When a pool cleaner's pump stops, or the owner lifts out its filter basket, a valve must keep the debris from falling back through the inlet, and while the pump runs it must swing 45° into the basket for 16 m³/h. The port is 156 mm wide and 33 mm high in a plastic wall 2.2 mm thick that leans outward by 15° toward its top; from the port's centre, three 5 mm holes lie 29 mm up the wall at x −60, 0 and 60, and the basket's top edge is 53 mm up. It lives in chlorinated water of up to 35 °C with sand and leaves, and 20,000 a year are fitted by hand.

A sheet of rubber that bends is hinge, valve and seal in one, with no pivot for sand to jam. EPDM stands chlorine and warm water. At 1.5 mm it is soft enough for the flow to bend, yet springs back flat.

I make it 166 mm wide and 57 high, so it laps the port by 5 mm at the sides and below. It lies on the inner face of the wall: flow from outside pushes it open, and debris inside pushes it shut.

Three pegs, moulded on, go through the holes. Each has a 4.3 mm neck as long as the wall is thick, and a 6.2 mm barb that squeezes through the 5 mm hole, with a taper to start it. So the flap needs no screws or tools.

The pegs rule out cutting it from sheet. It is compression moulded, and the barbs are soft enough to strip out of a plain cavity.

The model, in OpenSCAD:

```openscad
// Inlet flap. z = 0 lies on the wall's inner face, with +z into the basket; y runs up the wall from the line of the pegs, 29 mm above the port's centre.
// The constants for basket and port are in the cleaner's own axes, y forward and z up.

$fn = 96;
eps = 0.01;

DECK_Z = 192;
BASKET_WALL = 2.2;
BASKET_TOP = DECK_Z + 3;
BASKET_FRONT = [[52, 36], [94, BASKET_TOP]];  // y, z
PORT_X = 78;
PORT_Z = [128, 160];
FLAP_PEG_Z = 172;
FLAP_PEGS = [-60, 0, 60];
FLAP_T = 1.5;

FRONT_LEAN = atan((BASKET_FRONT[1][0] - BASKET_FRONT[0][0]) / (BASKET_FRONT[1][1] - BASKET_FRONT[0][1]));

module oblong(u0, u1, v0, v1, radius) {
    offset(r = radius)
        offset(delta = -radius)
            translate([u0, v0])
                square([u1 - u0, v1 - v0]);
}

module peg() {
    mirror([0, 0, 1])
        rotate_extrude()
            polygon([
                [0, -eps],
                [2.15, -eps],
                [2.15, BASKET_WALL],
                [3.1, BASKET_WALL],
                [3.1, BASKET_WALL + 0.5],
                [1.5, BASKET_WALL + 3],
                [0, BASKET_WALL + 3]
            ]);
}

module flap() {
    linear_extrude(height = FLAP_T)
        oblong(-PORT_X - 5, PORT_X + 5, (PORT_Z[0] - 5 - FLAP_PEG_Z) / cos(FRONT_LEAN), 6, 4);
    for (x = FLAP_PEGS)
        translate([x, 0, 0])
            peg();
}

flap();
```
